On a robot's gearbox a 22-tooth belt pulley hangs from a downward shaft, and its lower side is open: the belt could run off there, and the pulley could creep down. This part must prevent both at up to 820 rpm. The pulley is 33.9 mm over its teeth with a 12 mm bore, the belt's back lies 1.6 mm outside the teeth, and the shaft ends 2.35 mm inside the pulley's lower face, with an M4 thread in its centre, 12.5 mm deep. We need 800 a year.

One disc on one screw can do both jobs. Its Ø40 rim stands 3 mm outside the teeth and so about 1.5 mm beyond the belt's back, enough to turn a wandering belt. The rim is 2 mm thick.

A boss just under 12 mm across enters the pulley's bore and centres the disc. It is 2.35 mm long, the same as the gap to the shaft's end. So the screw pulls the boss tight against steel, while the rim closes on the pulley's face and holds it up. With no boss, the screw would bend a thin disc into the hollow.

The M4 screw is countersunk from below; its head is about 2.5 mm deep, and rim and boss together give 4.35 mm. The disc is turned from 6061 bar and parted off, then drilled and countersunk in a jig.

The model, in FreeCAD:

```python
"""Roll pulley flange."""

import math
import FreeCAD as App
import Part
from FreeCAD import Vector


CLEAR = {3: 3.4, 4: 4.5, 5: 5.5, 6: 6.6, 8: 9}
LEAD_IN = 0.5
FIT = 0.03
PLATE = 6.35
PLANETARY_SHAFT = 12
PLANETARY_OUT = 30
FRAME_TOP = 44
FRAME_NUT_SEAT = 26
NUT_DEPTHS = (8, 14, 38)
SPLINE_NUT_Z = FRAME_NUT_SEAT + NUT_DEPTHS[1]
BELT_PITCH = 5
BELT_PITCH_LINE = 0.57
BELT_FLANGE = 2
BELT_RIM = 3
ROLL_TEETH = (22, 48)
ROLL_TEETH_Z = SPLINE_NUT_Z
POST_ROLL = 22
PLANETARY_Z = FRAME_TOP + POST_ROLL + PLATE
END_THREAD = {12: 4, 14: 5}
ROLL_SHAFT_END = round(PLANETARY_Z - PLANETARY_OUT - ROLL_TEETH_Z, 2)
SUNK_HEAD = 2.24


def countersunk(m, deep, z):
    """Cutter for a countersunk screw, from its head at z upwards."""
    base = Vector(0, 0, z)
    hole = Part.makeCylinder(CLEAR[m] / 2, deep, base)
    head = Part.makeCone(SUNK_HEAD * m / 2, CLEAR[m] / 2, (SUNK_HEAD * m - CLEAR[m]) / 2, base)
    return hole.fuse(head)


def turned(profile):
    """Revolves a closed outline of (diameter, z) about Z."""
    points = [Vector(d / 2, 0, z) for d, z in profile]
    section = Part.Face(Part.makePolygon(points + points[:1]))
    return section.revolve(Vector(0, 0, 0), Vector(0, 0, 1), 360)


def tip_d(teeth):
    return round(teeth * BELT_PITCH / math.pi - 2 * BELT_PITCH_LINE, 2)


def flange_d(teeth):
    return round(tip_d(teeth) + 2 * BELT_RIM)


teeth = ROLL_TEETH[0]
shaft = PLANETARY_SHAFT
boss = ROLL_SHAFT_END

d = shaft - FIT
flange = turned([(0, -BELT_FLANGE), (flange_d(teeth), -BELT_FLANGE), (flange_d(teeth), 0), (d, 0), (d, boss - LEAD_IN), (d - 2 * LEAD_IN, boss), (0, boss)])
flange = flange.cut(countersunk(END_THREAD[shaft], BELT_FLANGE + boss, -BELT_FLANGE))

result = flange.removeSplitter()
Part.show(result)
```
